We need a foot that joins the left flank of a tractor's plastic shell to a rubber mount on the frame.

Datum: the mount's axis at its top face. The mount is 30 mm across, and an M8 stud stands 11 mm up from it. The shell's wall is 5 mm ASA and curves both ways; its surface file governs. Its inner face lies roughly 40 mm outboard of the axis at the mount's height and 30 mm outboard 60 mm higher up.

The shell weighs 28 kg on twelve such mounts. Allow 70 N for shocks at 3 g, and 200 N when somebody leans on the flank. It lives outdoors, with mud and vibration. When the shell comes off for service, the mount stays on this foot. Five a year.

The difficult face is the one against the shell: it curves in two directions and must fit closely enough to bond. Printing in PA12 takes that face straight from the surface file, with no tool for five pieces a year.

The block is 44 mm long and 60 mm high, so it offers about 2,600 mm² to the adhesive. With 200 N on it that is under 0.1 MPa on average. The mount's top face lies 30 mm below the middle of the bond, so a push on the flank also tilts the block: 200 N x 30 mm over a section modulus of 44 x 60² / 6 = 26,400 mm³ adds 0.23 MPa. The worst edge sees about 0.3 MPa, which is still little for a structural adhesive.

The flat base starts 18 mm inboard of the mount's axis, so it covers the whole 30 mm mount. The inboard face rises 20 mm, then slopes outward to the top. That leaves 44 mm of material above the axis and saves powder where nothing is carried.

A 9 mm hole, 14 mm deep, takes a heat-set M8 insert 12 mm long. The stud then tightens in metal, and a worn mount can be changed without harming the plastic.

The model, in CadQuery:

```python
"""Sill block left, where it lies in the tractor: x points forward, y to the left, z up, from the floor under the rear axle.
The mount's axis meets its top face at (768, 420, 610)."""

from functools import cache
import cadquery as cq

SKIN = 5
HEM_Z = 430
RIBS = [
    [(-290, -130, 1268, 0), (-370, -130, 1262, 200), (-428, -130, 1246, 20), (-446, -130, 1160, 200), (-456, -130, 1100, 200), (-464, -130, 1045, 14)],
    [(-290, -80, 1266, 0), (-365, -10, 1257, 200), (-418, 50, 1238, 20), (-435, 60, 1158, 200), (-444, 80, 1100, 200), (-452, 90, 1045, 14)],
    [(-285, -45, 1264, 0), (-352, 120, 1251, 200), (-404, 270, 1226, 20), (-417, 340, 1152, 200), (-423, 400, 1098, 200), (-428, 455, 1048, 14)],
    [(-270, -25, 1264, 0), (-330, 185, 1249, 200), (-390, 346, 1218, 20), (-405, 413, 1145, 200), (-413, 478, 1093, 200), (-420, 540, 1050, 14)],
    [(-230, -20, 1266, 0), (-265, 195, 1254, 200), (-285, 350, 1225, 18), (-295, 416, 1147, 200), (-303, 482, 1095, 200), (-310, 544, 1052, 14)],
    [(-90, -20, 1272, 0), (-100, 195, 1262, 200), (-110, 352, 1230, 18), (-110, 418, 1150, 200), (-120, 485, 1097, 200), (-130, 548, 1055, 14)],
    [(110, -20, 1278, 0), (110, 195, 1268, 200), (120, 352, 1235, 18), (115, 408, 1146, 200), (100, 478, 1088, 200), (80, 545, 1050, 14)],
    [(330, -20, 1283, 0), (330, 195, 1273, 200), (350, 352, 1240, 18), (335, 394, 1115, 200), (300, 468, 1042, 200), (265, 545, 992, 14)],
    [(520, -20, 1285, 0), (520, 195, 1275, 60), (540, 352, 1242, 18), (520, 386, 1035, 200), (470, 458, 945, 200), (405, 545, 885, 14)],
    [(680, -20, 1287, 0), (680, 195, 1276, 26), (690, 352, 1242, 18), (665, 384, 950, 200), (600, 448, 815, 200), (478, 546, 735, 14)],
    [(820, -20, 1287, 0), (820, 198, 1276, 24), (820, 352, 1238, 18), (795, 388, 905, 200), (735, 434, 735, 200), (528, 548, 500, 14)],
    [(950, -20, 1286, 0), (950, 202, 1274, 24), (950, 352, 1231, 18), (930, 388, 900, 150), (885, 424, 765, 150), (735, 470, 480, 30)],
    [(1080, -20, 1282, 0), (1080, 208, 1269, 24), (1080, 351, 1219, 20), (1070, 382, 895, 70), (1050, 420, 815, 60), (1000, 452, 480, 30)],
    [(1230, -20, 1273, 0), (1230, 214, 1259, 24), (1230, 347, 1201, 30), (1230, 365, 880, 40), (1225, 420, 818, 25), (1220, 432, 480, 30)],
    [(1400, -20, 1258, 0), (1400, 218, 1243, 24), (1400, 340, 1171, 28), (1400, 350, 858, 20), (1400, 422, 806, 18), (1400, 430, 480, 30)],
    [(1570, -20, 1233, 0), (1570, 218, 1218, 24), (1570, 332, 1134, 28), (1570, 338, 835, 20), (1580, 424, 796, 18), (1580, 430, 480, 30)],
    [(1680, -20, 1211, 0), (1700, 214, 1190, 26), (1715, 325, 1106, 28), (1720, 327, 802, 20), (1730, 424, 766, 18), (1730, 430, 480, 30)],
    [(1740, -20, 1195, 0), (1800, 204, 1162, 36), (1825, 314, 1072, 28), (1875, 313, 785, 20), (1862, 424, 745, 18), (1840, 430, 480, 30)],
    [(1770, -22, 1186, 0), (1870, 184, 1138, 200), (1900, 298, 1006, 50), (1935, 298, 700, 28), (1915, 422, 650, 18), (1915, 428, 480, 30)],
    [(1790, -28, 1181, 0), (1912, 156, 1121, 200), (1954, 268, 968, 70), (1990, 276, 590, 28), (1975, 412, 555, 18), (1975, 418, 475, 30)],
    [(1805, -38, 1177, 0), (1944, 120, 1108, 200), (2008, 218, 945, 110), (2035, 242, 545, 28), (2025, 262, 505, 18), (2025, 266, 465, 30)],
    [(1815, -56, 1175, 0), (1966, 60, 1100, 200), (2061, 140, 925, 150), (2118, 155, 540, 28), (2118, 157, 500, 18), (2119, 159, 462, 30)],
    [(1820, -85, 1174, 0), (1976, -25, 1100, 200), (2084, 15, 920, 150), (2144, 20, 540, 28), (2145, 20, 500, 18), (2146, 20, 462, 30)],
    [(1820, -130, 1176, 0), (1981, -130, 1103, 200), (2090, -130, 922, 150), (2150, -130, 540, 28), (2151, -130, 500, 18), (2152, -130, 462, 30)],
]
HEM_X = [-476, -464, -440, -432, -340, -150, 10, 130, 220, 300, 420, 680, 985, 1220, 1400, 1580, 1730, 1840, 1915, 1975, 2025, 2119, 2146, 2152]
RIB_STEPS = [2, 4, 6, 5, 2, 2, 2, 2, 2, 3, 4, 4, 5, 6, 6, 6, 9, 7, 4, 5, 4, 3, 2]
VENT_FLOOR = cq.Plane(origin=(1560, -318, 960), xDir=(1, 0.07, 0), normal=(0.07, -1, 0))
SCOOPS = [((0, 0.16, 0.47, 0.61), (1130, 1340, 130), (1768, 1832, 36)), ((0.61, 0.74, 0.87, 1), (1380, 1490, 100), (1826, 1852, 36))]
CREST_SHARE = 0.6
STAY, STAY_Z, STAY_BLOCK = (768, 420), 590, (44, 60)
STAY_BLOCK_REACH = 150  # outward from the mount, at most; the shell's wall ends the block sooner
MOUNT_H = 20


def rib_at(u):
    """The rib at u, on the cubic B-spline that RIBS control."""
    k = min(int(u), len(RIBS) - 2)
    t = u - k
    weights = [(1 - t) ** 3 / 6, (3 * t**3 - 6 * t * t + 4) / 6, (-3 * t**3 + 3 * t * t + 3 * t + 1) / 6, t**3 / 6]
    share = dict(zip(range(k - 1, k + 3), weights))
    for beyond, end, inner in ((-1, 0, 1), (len(RIBS), len(RIBS) - 1, len(RIBS) - 2)):
        if w := share.pop(beyond, 0):
            share[end] += 2 * w
            share[inner] -= w
    return [[sum(w * RIBS[i][line][c] for i, w in share.items()) for c in range(4)] for line in range(6)], sum(w * HEM_X[i] for i, w in share.items())


@cache
def rib_points(u):
    """The outer skin's section at u, from crown to hem: runs and blends in turn, each as its three Bezier points."""
    rib, hem_x = rib_at(u)
    corners = [cq.Vector(x, -w, z) for x, w, z, _ in rib]
    corners.append(cq.Vector(hem_x, corners[-1].y, HEM_Z))
    start, strips = corners[0], []
    for before, corner, after, (*_, blend) in zip(corners, corners[1:], corners[2:], rib[1:]):
        a, b = (corner + (q - corner).normalized() * (blend**-4 + (0.48 * (q - corner).Length) ** -4) ** -0.25 for q in (before, after))
        strips += [(start, (start + a) * 0.5, a), (a, corner, b)]
        start = b
    return strips + [(start, (start + corners[-1]) * 0.5, corners[-1])]


def ramp(t):
    """From a scoop's crest at 0 to its floor at 1, in two blends. The crest's is the wider, so that the forming tool keeps a radius there."""
    t = min(max(t, 0), 1)
    return t**2 / CREST_SHARE if t < CREST_SHARE else 1 - (1 - t) ** 2 / (1 - CREST_SHARE)


def skin_point(u, strip, t):
    """A point of the outer skin. Strip 4 is the flank, into which the scoops sink."""
    a, b, c = rib_points(min(max(u, 0), len(RIBS) - 1))[strip]
    p = a * (1 - t) ** 2 + b * (2 * t * (1 - t)) + c * t**2
    for (t0, t1, t2, t3), rear, front in SCOOPS if strip == 4 else ():
        down = (t - t0) / (t3 - t0)
        share = ramp((t - t0) / (t1 - t0)) * ramp((t3 - t) / (t3 - t2))
        share *= ramp((p.x - rear[0] - (rear[1] - rear[0]) * down) / rear[2]) * ramp((front[0] + (front[1] - front[0]) * down - p.x) / front[2])
        p = p - cq.Vector(0, share * (p - VENT_FLOOR.origin).dot(VENT_FLOOR.zDir) / VENT_FLOOR.zDir.y, 0)
    return p


def rib_edges(u, depth):
    """The section at u of the surface that lies depth under the outer skin."""
    edges, step = [], 0.001
    for strip in range(11):
        count, points = 30 if strip == 4 else 4, []
        for t in (k / count for k in range(count + 1)):
            p = skin_point(u, strip, t)
            if depth:
                along = skin_point(u + step, strip, t) - skin_point(u - step, strip, t)
                inward = along.cross(skin_point(u, strip, t + step) - skin_point(u, strip, t - step)).normalized()
                p = p + cq.Vector(inward.x, inward.y * (0 < u < len(RIBS) - 1), inward.z) * depth
            points.append(p)
        if edges:
            points[0] = edges[-1].endPoint()
        edges.append(cq.Edge.makeSpline(points, parameters=list(range(count + 1))))
    return edges


def layer(outer, inner):
    """What lies between two depths under the right half's outer skin."""
    sections = []
    for u in [k + i / n for k, n in enumerate(RIB_STEPS) for i in range(n)] + [len(RIBS) - 1]:
        a, b = rib_edges(u, outer), rib_edges(u, inner)
        hem = cq.Edge.makeLine(a[-1].endPoint(), b[-1].endPoint())
        crown = cq.Edge.makeLine(b[0].startPoint(), a[0].startPoint())
        sections.append(cq.Wire.assembleEdges([*a, hem, *b[::-1], crown]))
    return cq.Solid.makeLoft(sections)


def skin():
    """The untrimmed wall of the right half."""
    return layer(0, SKIN)


def make_stay_block():
    """Bonded inside the shell; it stands on a rubber mount. The left one mirrors the right."""
    (x, y), (length, height), z = STAY, STAY_BLOCK, STAY_Z + MOUNT_H
    foot = (
        cq.Workplane("YZ", origin=(x, 0, 0))
        .polyline([(18 - y, z), (18 - y, z + 20), (-12 - y, z + height), (-y - STAY_BLOCK_REACH, z + height), (-y - STAY_BLOCK_REACH, z)])
        .close()
        .extrude(length / 2, both=True)
        .cut(skin())
        .solids(">Y")
    )
    bore = cq.Workplane("XY", origin=(x, -y, z)).circle(9 / 2).extrude(14)
    return foot.cut(bore).mirror("XZ")


result = make_stay_block()
```
